Provide the hinge axle for the fingers of a small robot hand, 40 a year. The fingers form one piece, 63.5 mm long, with a 4.25 mm bore. It turns between two lugs of the palm: the upper is 2.7 mm thick with a 4.1 mm hole right through; the lower has the same hole only 1 mm deep, then 1.7 mm of material with a 2.8 mm hole. There is 0.3 mm of play at each end of the fingers. M2.5 screws hold the axle from both ends, the upper one, 8 mm long, over a 0.8 mm washer. Gear teeth 8.3 mm below the upper lug push sideways with up to 46 N. It runs dry, and must come out for repair.

The bores fix a 4 mm diameter. The length follows from the stack: 63.5 + 0.6 + 2.7 + 1 = 67.8 mm, so the axle bottoms in the lower lug and ends flush with the upper one.

If the fingers gave no support, 46 N near the upper end would bend it with about 380 N mm, or 61 MPa. Stainless 303 takes that easily, does not rust when run dry, and cuts threads cleanly. Bright bar already has the running surface, so the pin is only sawn, chamfered by 0.2 mm and tapped.

Both ends have M2.5 threads 8 mm deep in 9.5 mm holes, which leaves a 0.75 mm wall round the thread. The upper screw enters 7.2 mm and does not bottom. Take out the two screws and the pin pushes out upwards.

The part in CadQuery (millimetres):

```python
"""Knuckle pin."""

import cadquery as cq

PITCH = {2: 0.4, 2.5: 0.45, 3: 0.5}
PIN_THREAD, PIN_DRILL, PIN_CHAMFER = 8, 9.5, 0.2  # ends of the tapped pins
FINGER_H = 15
LITTLE_H = 11.5
FINGER_Z = (11.5, -9.5, -25, -38.75)
FINGERS_TOP, FINGERS_LOW = FINGER_Z[0] + FINGER_H / 2, FINGER_Z[-1] - LITTLE_H / 2
SIDE_PLAY, LUG_T = 0.3, 2.7
KNUCKLE_PIN = (4, FINGERS_TOP - FINGERS_LOW + 2 * SIDE_PLAY + LUG_T + 1, 2.5)


def tapped_pin(d, length, thread):
    """A steel pin about z = 0, tapped at both ends."""
    pin = cq.Workplane("XY").cylinder(length, d / 2).faces("|Z").edges().chamfer(PIN_CHAMFER)
    for end in (">Z", "<Z"):
        pin = pin.faces(end).workplane(origin=(0, 0, 0)).hole(thread, PIN_THREAD)
        pin = pin.faces(end).workplane(origin=(0, 0, 0)).hole(thread - PITCH[thread], PIN_DRILL)
    return pin


result = tapped_pin(*KNUCKLE_PIN)
```
